- One of a pair, front and rear, that hold a quadcopter's body above the ground; 6,000 a year.
- Datum: the frame's middle plane (x = 0) and the floor; mm.
- Body: 2 mm deck, underside at height 112. M3 screws come from above at x = ±14.5, and 3.2 mm holes at x = ±23 are free for locating.
- Skids: 8 mm tubes running fore and aft at x = ±112, axis 6.5 above the floor, to be held without screws.
- Payload rails: 8 mm, parallel to the skids, at x = ±30, height 86.5, clipped in by hand.
- Touchdown: 5 kg at 1 m/s, level, shared by the pair.
- Hex keys only; the nuts must not need a spanner.
- Wet grass, 0 to 40 °C.

Each arch must swallow 1.25 J by spreading a little, so it should be springy and have no joints. One moulding in PA6-GF30 joins left and right, with hooks and clips included.

It lies flat in the mould and is 12 mm deep along the skids, with 0.6° of draft from its middle plane. Each leg is two chords with an open window between. Near the body a 4 mm web fills the gap and runs out into the chords on a 3 mm radius, because its corner is the most stressed place. I estimate 105 MPa there against about 110, so touchdown needs a test.

The skid clips are bored 7.8 mm for a light push fit, with a 15° lead-in. The rail hooks have a 7.85 mm seat and a 7.6 mm mouth, so an 8 mm rail snaps in. Lock nuts slide into slots under the 4 mm top bar, which stop them from turning. Two 3 mm pegs place the arch in the deck.

The part in CadQuery (millimetres):

```python
"""Landing arch. Lies flat: x across the frame, y the height over the floor, z along the skids."""

import math
import cadquery as cq

draft_angle = 1
m3_cored = 3.4
nut_af = 5.5
lock_nut_h = 4
nut_play = 0.15
plate_t = 2
belly_z = 112  # underside of the bottom plate
lead_in = 0.4
rib_t = 1.6
arch_w = 12
arch_draft = 0.6
arch_web = 4
arch_edge = 0.5
skid_d = 8
skid_x, clip_wall, clip_d, clip_mouth = 112, 2.5, 7.8, 7.2  # a light push fit: the clips spring open a little on the skid
clip_lead_l, clip_lead_angle = 1.5, 15
skid_z = skid_d / 2 + clip_wall
hook, hook_r, hook_d = (30, 86.5), 7, 7.85  # grips 8 mm payload rails, 60 mm apart
bar_t, tie_z, tie_t, tie_x_end, bay_x = 4, 94.5, 3, 25, 29
arch_screw_x = 14.5
nut_ledge = 1.2  # each lock nut lies in a slot with a floor and an end stop
arch_peg_x, arch_peg_d = 23, 3
leg_back = [(45.5, belly_z, 8), (63.5, 100.5, 120), (79, 85.5, 6), (106, 43, 150), (117.5, 17, 60), (119, 0, 6.5)]  # corners with their radii
leg_front = [(108.5, 0, 3), (106, 3, 1), (106, 13, 1), (111, 19, 5), (106, 35.5, 50), (82, 64, 130), (55, 82.5, 150), (38.5, 91.5, 4.5)]
leg_eye = [(32, 96.5, 1.5), (32, 108.5, 1.5), (43, 108.5, 8), (61, 98, 120), (76, 83.5, 8), (81.5, 75.5, 4), (76.5, 71, 4), (54, 86.5, 150)]
web_x, web_blend = 49, 3  # the web runs out into both chords on this radius, or a firm landing would crack its corner
hook_mouth, hook_angle = 7.6, 160  # wide enough to clip a rail in by hand
hook_lip = [(5, -hook_r, hook_r), (-5.5, -hook_r, 5), (-8, 0, 1), (-1.5, -2.5, 1), (-3, 3.5, 1)]  # about the rail's axis
pocket_ends = [((83, 68), 3.4), ((96.5, 52), 1.9)]
dimples = [((29, 93.8), 3), ((35.5, 90.5), 3.2), ((112.5, 15.5), 4)]  # round marks at the thickest places, sunk to the web so that these cool evenly
web_marks, web_mark_d = [(37, 105), pocket_ends[0][0]], 4.5  # ejector seats


def polar(r, angle, centre=(0, 0)):
    return centre[0] + r * math.cos(math.radians(angle)), centre[1] + r * math.sin(math.radians(angle))


def both_sides(*points):
    return [(side * x, y) for x, y in points for side in (1, -1)]


def symmetric(half):
    """The corners of a half outline, followed by their mirror images back to the start."""
    return half + [(-x, *rest) for x, *rest in half[::-1]]


def rounded_polygon(points, radius, grow=0):
    """A wire through the points, moved out by grow; a third number on a point is that corner's own radius, 0 for sharp."""
    following = points[1:] + points[:1]
    if sum(p[0] * q[1] - q[0] * p[1] for p, q in zip(points, following)) < 0:
        points = points[::-1]
    path = None
    for before, point, after in zip(points[-1:] + points[:-1], points, points[1:] + points[:1]):
        corner = cq.Vector(point[0], point[1])
        u = (corner - cq.Vector(before[0], before[1])).normalized()
        v = (cq.Vector(after[0], after[1]) - corner).normalized()
        turn = math.atan2(u.cross(v).z, u.dot(v))
        corner = corner + (u - v) * (grow / math.sin(turn))
        r = point[2] if len(point) > 2 else radius
        if r:
            r += math.copysign(grow, turn) * (1 if grow >= 0 else -1)
        tangent = r * math.tan(abs(turn) / 2)
        start, end = corner - u * tangent, corner + v * tangent
        path = path.lineTo(start.x, start.y) if path is not None else cq.Workplane("XY").moveTo(start.x, start.y)
        if r:
            middle = corner + (v - u).normalized() * (r / math.cos(turn / 2) - r)
            path = path.threePointArc((middle.x, middle.y), (end.x, end.y))
    return path.close().val()


def teardrop(a, ra, b, rb):
    """Two circles and their outer tangents."""
    heading = math.degrees(math.atan2(b[1] - a[1], b[0] - a[0]))
    spread = math.degrees(math.acos((ra - rb) / math.dist(a, b)))
    return (
        cq.Workplane("XY")
        .moveTo(*polar(ra, heading + spread, a))
        .threePointArc(polar(ra, heading + 180, a), polar(ra, heading - spread, a))
        .lineTo(*polar(rb, heading - spread, b))
        .threePointArc(polar(rb, heading, b), polar(rb, heading + spread, b))
        .close()
        .val()
    )


def raised(bottom, top, height):
    """The body between two wires, the second one lifted by height."""
    return cq.Workplane(obj=cq.Solid.makeLoft([bottom, top.translate(cq.Vector(0, 0, height))], True))


def drafted(points, radius, height, angle):
    """The rounded polygon raised along z by height, its sides leaning in by angle (out, if that is negative)."""
    grow = -height * math.tan(math.radians(angle))
    return raised(rounded_polygon(points, radius), rounded_polygon(points, radius, grow), height)


def clip_opening(centre, angle, bore, mouth, reach, flare):
    """Half of a C clip's room, from the arch's parting plane up: a round seat, and a mouth that flares toward angle."""
    throat = math.sqrt(bore**2 - mouth**2) / 2 + 0.4
    edge = [(0, mouth / 2), (throat, mouth / 2), (reach, mouth / 2 + flare)]
    lead_r = bore / 2 + 2 * clip_lead_l * math.tan(math.radians(clip_lead_angle))
    return (
        cq.Workplane("XY")
        .circle(bore / 2)
        .extrude(arch_w)  # a seat that grips has no draft
        .union(cq.Workplane(obj=cq.Solid.makeCone(bore / 2, lead_r, 2 * clip_lead_l, cq.Vector(0, 0, arch_w / 2 - clip_lead_l))))
        .union(drafted(edge + [(x, -y) for x, y in edge[::-1]], 0, arch_w, -arch_draft))
        .rotate((0, 0, 0), (0, 0, 1), angle)
        .translate((centre[0], centre[1], 0))
    )


def nut_slot():
    """The room for a lock nut, open toward +z: the nut slides in on two ledges until it stops under its screw."""
    width, height, stop = nut_af + nut_play, lock_nut_h + nut_play, -(nut_af + nut_play) / math.sqrt(3)
    seat = [(width / 2, 0), (width / 2, -height)]
    relief = [(m3_cored / 2, -height), (m3_cored / 2, -height - nut_ledge - 1)]
    slot = drafted(symmetric(seat + relief), 0, arch_w / 2 - stop, -arch_draft).translate((0, 0, stop))
    return slot.union(drafted(symmetric(seat), 0, 1, -20).translate((0, 0, arch_w / 2 - 1)))  # lead-in


half = [*leg_back, *leg_front, *[(hook[0] + x, hook[1] + z, r) for x, z, r in hook_lip], (tie_x_end, tie_z, 1.5)]
eye = drafted(leg_eye, 1, arch_w / 2, -arch_draft).translate((0, 0, arch_web / 2))
window = (
    cq.Workplane("XY")
    .add(rounded_polygon(leg_eye, 1))
    .toPending()
    .extrude(arch_web / 2)
    .intersect(cq.Workplane("XY").box(skid_x, 2 * belly_z, arch_web, centered=False).translate((web_x, 0, 0)))
    .edges("|Z")
    .edges("<X")
    .fillet(web_blend)
)

bay_top = belly_z - bar_t
boss_w, boss_z = nut_af + nut_play + 2 * rib_t, bay_top - (lock_nut_h + nut_play + nut_ledge)
bay = [
    (bay_x, tie_z + tie_t, 2),
    (bay_x, bay_top, 2),
    (arch_screw_x + boss_w / 2, bay_top, 0),
    (arch_screw_x + boss_w / 2, boss_z, 1.5),
    (arch_screw_x - boss_w / 2, boss_z, 1.5),
    (arch_screw_x - boss_w / 2, bay_top, 0),
]

(big, big_r), (small, small_r) = pocket_ends
pocket_grow = arch_w / 2 * math.tan(math.radians(draft_angle))
pocket = raised(
    teardrop(big, big_r, small, small_r),
    teardrop(big, big_r + pocket_grow, small, small_r + pocket_grow),
    arch_w / 2,
).translate((0, 0, arch_web / 2))

rooms = window.union(pocket)
for (x, y), d in dimples:
    rooms = rooms.union(cq.Workplane(obj=cq.Solid.makeCone(d / 2 - 0.1, d / 2, arch_w / 2, cq.Vector(x, y, arch_web / 2))))
rooms = (
    rooms.union(cq.Workplane("XY", origin=(0, 0, arch_web / 2)).pushPoints(web_marks).circle(web_mark_d / 2).extrude(0.2, both=True))
    .union(clip_opening((skid_x, skid_z), 180, clip_d, clip_mouth, clip_d + 1, 1.5))
    .union(clip_opening(hook, hook_angle, hook_d, hook_mouth, hook_r + 0.5, 0.4))
)

arch = (
    drafted(symmetric(half), 1, arch_w / 2, arch_draft)
    .cut(eye)
    .cut(eye.mirror("YZ"))
    .faces(">Z")
    .edges()
    .fillet(arch_edge)
    .cut(drafted(symmetric(bay), 0, arch_w, -arch_draft))
    .cut(rooms)
    .cut(rooms.mirror("YZ"))
)
arch = arch.mirror("XY", union=True)

for x, y in both_sides((arch_screw_x, belly_z - bar_t)):
    arch = arch.cut(nut_slot().translate((x, y, 0)))

screws = (
    cq.Workplane("XZ", origin=(0, belly_z, 0))
    .pushPoints(both_sides((arch_screw_x, 0)))
    .circle(m3_cored / 2)
    .extrude(bar_t + 0.5)
)
pegs = (
    cq.Workplane("XZ", origin=(0, belly_z + plate_t - 0.2, 0))
    .pushPoints(both_sides((arch_peg_x, 0)))
    .circle(arch_peg_d / 2)
    .extrude(plate_t)
)
result = arch.cut(screws).union(pegs).faces(">Y").edges().chamfer(lead_in)
```
